Where a 50 ±0.5 mm quartz tube leaves the top of a furnace's door, the cut edge of the door's top plate needs a wall down to the fibre insulation, and 300 are needed a year. The plate is 1.5 mm thick with a half-round notch of 67 mm about the tube's axis; measured down from its upper face, the fibre has a shoulder at 20 mm inside a radius of 34 mm, and outside that radius it ends at 10 mm. The door's own air slots stop 88.5 mm below the top, so the hot air that collects between fibre and plate needs a way out here, and all metal must stay 1 mm behind the parting plane, because only the fibre faces of the two halves may meet.

I make the wall as a half ring, cut flat by laser from 1.5 mm DC01, curved to 67 mm outside and welded into the plate's notch. Inside it measures 64 mm, which leaves 6.75 mm round the thickest tube.

It is 20 mm high, so it runs from the plate's upper face to the fibre's shoulder and leaves no open slot between them. Its ends stop about 1 mm short of the parting plane.

The way out for the air is a window 13 mm wide and 11 mm high in the middle of the arc, cut while the strip is flat. It starts 5 mm below the top. Its upper 5 mm lies above the end of the fibre and opens straight into the space under the plate, about 65 mm²; the lower 6 mm faces the fibre.

The collar is powder coated with the cap. How hot the coating gets beside the tube has to be measured on the first furnace.

The part in build123d (millimetres):

```python
"""Window collar. The door's upper collar has an opening into the air gap.

The origin lies on the tube's axis in the parting plane, 160 below the plate's upper face; z points up.
"""

from build123d import *

SHEET = 1.5  # thickness of the collar and of the plate
BODY_H = 320
GAP = 1  # from the parting plane to the casing; only the fibre faces meet
NOTCH_D, OPENING_H = 64, 280  # the collar's bore; twice the height of its lower edge above the origin
CUT = Mode.SUBTRACT


def outline(points, plane=Plane.XY):
    """A sketch through corner points."""
    return plane * Face(Wire.make_polygon(points))


def span(u0, u1, v0, v1, plane=Plane.XY):
    """A rectangular sketch between limits."""
    return outline([(u0, v0), (u1, v0), (u1, v1), (u0, v1)], plane)


def make_cap_collar():
    """Rolled wall of the notch round the tube."""
    with BuildPart() as collar:
        with BuildSketch(Plane.XY.offset(OPENING_H / 2)):
            Circle(NOTCH_D / 2 + SHEET)
            Circle(NOTCH_D / 2, mode=CUT)
            Polygon((0, 0), (NOTCH_D, 2 * GAP), (0, 2 * NOTCH_D), (-NOTCH_D, 2 * GAP), align=None, mode=Mode.INTERSECT)
        extrude(amount=(BODY_H - OPENING_H) / 2)
    return collar.part


with BuildPart() as collar:
    add(make_cap_collar())
    extrude(span(-6.5, 6.5, OPENING_H / 2 + 4, BODY_H / 2 - 5, Plane.XZ), amount=-NOTCH_D, mode=CUT)

result = collar.part
```
